- End wall of a steel tray that holds twelve lead-acid cells in one row; the tray can also be lifted by its two ends.
- Datum: middle of the tray's width, at its underside.
- The tray's bottom and long walls are 3 mm sheet, 210 wide over the outside and 610 high. The end closes them and is welded on all round.
- Cells: 198 wide; their insulated pole screws end 551 above the datum. A lifting hook must pass over them.
- Loaded tray: about 250 kg, hung from one point at each end. It must hang level.
- The row of cells is 780 long. The tray rolls into a bay with about 800 between its closing sills.
- Both ends should be the same part: 120 a year.

The end is a plain 210 x 610 plate that closes the tray and serves as its lifting point. At 5 mm S235 it is thicker than the 3 mm walls because it carries the hook. With an end and 2 mm of play at each side of the row, the tray comes to 794, inside the 800 between the sills.

A 28 mm eye sits 588 above the underside. Its lower edge is at 574, 23 over the pole screws, so a hook clears them. Above it 8 mm of plate remains. Half the battery, 1.2 kN, shears two sections of 8 x 5 mm with about 15 MPa. It also bends this strip, and that is the harder load: over a span of 28 held at both ends, 1.2 kN x 28 / 8 = 4.2 N m on a section modulus of 53 mm3 gives about 80 MPa, a third of the yield point of S235. Both sums are for hooks that pull straight up, so they must hang from a lifting beam, not from slanting slings.

The eye is 20 mm off the middle. The second end is turned round, so the line between the two eyes still passes over the battery's centre and the tray hangs level.

Laser-cut, corners rounded to 6, edges brushed, and coated with the tray.

The part in build123d (millimetres):

```python
"""Tray end."""

import math
from functools import cache
from build123d import *

UP = (0, 0, 1)
FORE = (1, 0, 0)
NEAR = (0, -1, 0)
EDGE_BREAK = 0.3  # on cut edges that a hand meets; what is too large for the tumbler is brushed
BAY_END = 565
BAY_Z = 150
TRAY_X = 355
TRAY_END = BAY_END
TRAY_TOP = 760
TRAY_END_T = 5
TRAY_EYE = (480, 738)
CELL_X = (TRAY_X + TRAY_END) / 2


def at(point, way=UP, turn=0):
    """A place whose z points along way; its y is up if it lies on its side."""
    across = Vector(FORE) if abs(way[2]) > 0.9 else Vector(UP).cross(Vector(way))
    return Plane(point, x_dir=across, z_dir=way).location * Rot(0, 0, turn)


def side_view(y):
    """Sketch plane (x, z) at y; it extrudes toward the near side."""
    return Plane.XZ.offset(-y)


def outline(plane, *corners):
    """A sketch through corners (u, v); a third number rounds the corner, or chamfers it if negative."""
    if sum(a[0] * b[1] - b[0] * a[1] for a, b in zip(corners, corners[1:] + corners[:1])) < 0:
        corners = corners[::-1]
    runs = []
    for before, corner, after in zip(corners[-1:] + corners[:-1], corners, corners[1:] + corners[:1]):
        p, r = Vector(corner[:2]), corner[2] if len(corner) > 2 else 0
        a, b = (Vector(before[:2]) - p).normalized(), (Vector(after[:2]) - p).normalized()
        half = math.radians(a.get_angle(b)) / 2
        if r > 0:
            runs.append((p + a * r / math.tan(half), p + (a + b).normalized() * (r / math.sin(half) - r), p + b * r / math.tan(half)))
        else:
            runs.append((p - a * r, p - b * r) if r else (p,))
    with BuildSketch(plane) as sketch:
        with BuildLine():
            for run, following in zip(runs, runs[1:] + runs[:1]):
                if len(run) > 1:
                    ThreePointArc(*run) if len(run) == 3 else Line(*run)
                if (run[-1] - following[0]).length > 1e-6:
                    Line(run[-1], following[0])
        make_face()
    return sketch.sketch


def oblong(plane, u0, u1, v0, v1, r=0):
    return outline(plane, (u0, v0, r), (u1, v0, r), (u1, v1, r), (u0, v1, r))


def boss(d, points, way, length, mode=Mode.ADD):
    with Locations(*[at(p, way) for p in points]):
        Cylinder(d / 2, length, align=(Align.CENTER, Align.CENTER, Align.MIN), mode=mode)


def drill(d, points, way, depth):
    boss(d, points, way, depth, Mode.SUBTRACT)


def break_edges(plate, thickness, size, where=lambda edge: True):
    """Chamfers the cut edges on both faces of a plate, flat or bent; a size of 0 leaves it as it comes off the laser."""
    skins = plate.faces().filter_by(lambda face: 2 * face.area > thickness * sum(edge.length for edge in face.edges()))
    rims = [edge for face in skins for edge in face.edges()]
    if size:
        chamfer([edge for edge in rims if rims.count(edge) == 1 and where(edge)], size)


@cache
def make_tray_end(edge=EDGE_BREAK):
    """The far one is turned round, so that the line between the two eyes passes over the battery's centre of mass.
    z = 0 is the floor that the truck stands on, 150 below the tray's underside."""
    with BuildPart() as end:
        extrude(oblong(side_view(TRAY_END_T / 2), TRAY_X - CELL_X, TRAY_END - CELL_X, BAY_Z, TRAY_TOP, 6), TRAY_END_T)
        break_edges(end, TRAY_END_T, edge)
        drill(28, [(TRAY_EYE[0] - CELL_X, TRAY_END_T / 2, TRAY_EYE[1])], NEAR, TRAY_END_T)
    return end.part


result = make_tray_end()
```
